Four cartridge valves on an underwater crawler need one body that feeds them with oil. Each screws into a 7/8-14 size 10 four-way cavity and opens to first work line, pressure, second work line and return at 18.3, 34.1, 50 and 71 mm depth. Its nose needs 77 mm, and no opening may be wider than 6.5 mm between its seals. The coils are 36 mm across. Supply is 37 L/min at 16 MPa, with at most 22 L/min through one valve. Every work line has a G 3/8 hose fitting with a 17 mm long flow regulator behind it. The valves face rearward under a watertight cover, and the work hoses leave forward. Supply and return hoses join at the ends, with G 3/8 fittings. The body stands on a 60 mm wide tube, between lamp feet 214 mm either side of centre. Two M8 screws pass down through it into the tube, 133 mm either side of centre and 7 mm ahead of the tube's middle. The rear face takes the cover on eight M6 screws, 48 and 140 mm either side of centre and 48 mm above and below the valves' axes, and inside it the valves' driver board on four M3 spacers, 170 × 44 mm apart. The top takes a guard plate on five M6 screws, at centre and 70 and 125 mm to either side, 12 mm from the rear face. Forty a year.

I mill and drill the body from a sawn block of 6061-T6, 300 × 90 × 110 mm. That is 8 kg before drilling, where steel would be 23 kg. It is anodised against water.

The cavities are 70 mm apart, which leaves 34 mm between coils. At 90 mm deep, the block keeps about 9 mm of metal beyond each cavity. Two 13 mm galleries run lengthwise. Return passes through the cavity noses, and pressure passes 26 mm below their axes with 10 mm of wall between. At 37 L/min the oil moves at 4.6 m/s.

Cross drillings of 6.3 mm join galleries and work ports to the valves. A 7 mm drill would cut into the seals' lands, so I accept 12 m/s over these short lengths. Their plugs sit in 4.5 mm recesses, so the block stands flat on its tube.

The work ports are threaded 32 mm deep, for regulator and fitting in line. The cavities are reamed after cross drilling, which removes burrs that would cut the seals.

The part in build123d (millimetres):

```python
"""Manifold, drawn about the block's middle: y runs rearward and z up, and the face at z = -55 stands on the tube."""

import math
from functools import cache
from build123d import *

SIDES = (-1, 1)
CLEAR = {3: 3.4, 5: 5.5, 6: 6.6, 8: 9, 10: 11, 12: 13.5, 14: 15.5, 16: 17.5}  # ISO 273 clearance holes
G38 = (16.7, 1.337)
BLOCK = (300, 90, 110)
STATIONS, WORK_PORT_Z = (-105, -35, 35, 105), 28
CAVITY, CAVITY_THREAD_L, CAVITY_SEAT = (22.2, 1.814), 14.5, (24, 15)  # size 10 four-way cavity (VC10-4): 7/8-14 thread; mouth and angle of the O-ring's seat
CAVITY_STEPS, CAVITY_NOSE = ((20.4, 22.2), (19.05, 38.1), (17.48, 54), (15.88, 63.5)), (14, 77)  # diameter and depth; the last three steps are reamed
CAVITY_LEAD = 30  # degrees of each step's lead-in; a form tool gives 20
WAYS, WAY_D = {"A": 18.3, "P": 34.1, "B": 50, "T": 71}, 6.3  # depth of each way from the rear face; they open between the seals' lands
GALLERY_Z = {"P": -26, "T": 0}  # the pressure gallery passes under the cavities
GALLERY_D, PASSAGE_D, BLOCK_BOLTS = 13, 8.5, (133, -7)
REGULATOR_DEPTH, REGULATOR_L = 12.5, 17  # a flow regulator in each work port, behind the fitting
PLUG_THREAD, PLUG_RECESS = (8, 1), (14, 4.5)  # close the cross drillings
GUARD_SCREWS = [(x, 33) for x in (-125, -70, 0, 70, 125)]
BOX_SCREWS = [(x, s * 48) for x in (-140, -48, 48, 140) for s in SIDES]
BOARD_HOLES = (170, 44)


def corners(w, h):
    return [(a * w / 2, b * h / 2) for a in SIDES for b in SIDES]


X, Y, Z = Vector(1, 0, 0), Vector(0, 1, 0), Vector(0, 0, 1)
CUT = Mode.SUBTRACT


def at(origin, z=Z, x=None):
    """A place with its z, and if given its x, along these ways."""
    z = Vector(z).normalized()
    return Plane(origin=origin, z_dir=z, x_dir=x or (Y if abs(z.X) > 0.9 else X)).location


def rod(d, start, way, length, mode=Mode.ADD):
    """A round boss, or with CUT a hole."""
    with Locations(at(start, way)):
        Cylinder(d / 2, length, align=(Align.CENTER, Align.CENTER, Align.MIN), mode=mode)


def blind(d, start, way, depth):
    """A drilled hole that ends in the drill's point."""
    with Locations(at(start, way) * Rot(0, 0, 45)):
        add(drill_shape(d, depth), mode=CUT)


@cache
def drill_shape(d, depth):
    with BuildPart() as drill:
        spun([(0, 0), (d / 2, 0), (d / 2, depth), (0, depth + 0.3 * d)])
    return drill.part


def spun(points, mode=Mode.ADD):
    """Revolves a half section of (radius, z) about z."""
    with BuildSketch(Plane.XZ) as section:
        with BuildLine():
            Polyline(*points, close=True)
        make_face()
    revolve(section.sketch, Axis.Z, mode=mode)


def manifold_holes():
    """Each drilling: start, way, drill, depth, and thread, pitch and thread depth if it is tapped."""
    w, d, h = (v / 2 for v in BLOCK)
    port, work_port, plug = (*G38, 13), (*G38, REGULATOR_DEPTH + REGULATOR_L + 2.5), (*PLUG_THREAD, PLUG_RECESS[1] + 10)
    out = []
    for s in SIDES:
        for way, z in GALLERY_Z.items():
            out += [((s * w, d - WAYS[way], z), -s * X, 15.3, 17, port), ((s * w, d - WAYS[way], z), -s * X, GALLERY_D, w + 1, None)]
        out += [((s * BLOCK_BOLTS[0], BLOCK_BOLTS[1], e * h), -e * Z, CLEAR[8], h + 1, None) for e in SIDES]
    for x in STATIONS:
        out += [((x, d, 0), -Y, *CAVITY_STEPS[0], (*CAVITY, CAVITY_THREAD_L)), ((x, d, 0), -Y, *CAVITY_NOSE, None)]
        for s, way in ((1, "A"), (-1, "B")):
            out += [((x, -d, s * WORK_PORT_Z), Y, 15.3, work_port[2] + 3, work_port), ((x, -d, s * WORK_PORT_Z), Y, PASSAGE_D, 2 * d - WAYS[way] + 2, None)]
        for s, way in ((1, "A"), (-1, "P"), (-1, "B")):
            out += [((x, d - WAYS[way], s * h), -s * Z, 7, plug[2] + 3, plug), ((x, d - WAYS[way], s * h), -s * Z, WAY_D, h - 3, None)]
    out += [((x, d, z), -Y, 2.5, 9.5, (3, 0.5, 8)) for x, z in corners(*BOARD_HOLES)]
    out += [((x, d, z), -Y, 5, 16, (6, 1, 13)) for x, z in BOX_SCREWS]
    return out + [((x, y, h), -Z, 5, 15, (6, 1, 12)) for x, y in GUARD_SCREWS]


def plug_seats():
    return [(Vector(start), way) for start, way, _, _, thread in manifold_holes() if thread and thread[:2] == PLUG_THREAD]


def cavity_section():
    """Radius and depth: the O-ring's seat, and the three lands, each behind its lead-in."""
    mouth, angle = CAVITY_SEAT
    seat = (mouth - CAVITY[0]) / 2 / math.tan(math.radians(angle))
    points = [(0, 0), (mouth / 2, 0), (CAVITY[0] / 2, seat), (CAVITY_STEPS[0][0] / 2, seat)]
    for (wide, depth), (narrow, _) in zip(CAVITY_STEPS, CAVITY_STEPS[1:]):
        points += [(wide / 2, depth), (narrow / 2, depth + (wide - narrow) / 2 / math.tan(math.radians(CAVITY_LEAD)))]
    last, depth = CAVITY_STEPS[-1]
    return points + [(last / 2, depth), (0, depth + 0.3 * last)]


with BuildPart() as cavity:
    spun(cavity_section())
with BuildPart() as manifold:
    Box(*BLOCK)
    with Locations(*[at((x, BLOCK[1] / 2, 0), -Y) * Rot(0, 0, 45) for x in STATIONS]):
        add(cavity.part, mode=CUT)
    for start, way, d, depth, thread in manifold_holes():
        blind(d, start, way, depth)
        if thread:
            rod(thread[0], start, way, thread[2], CUT)
    for start, way in plug_seats():
        rod(PLUG_RECESS[0], start, way, PLUG_RECESS[1], CUT)

result = manifold.part
```
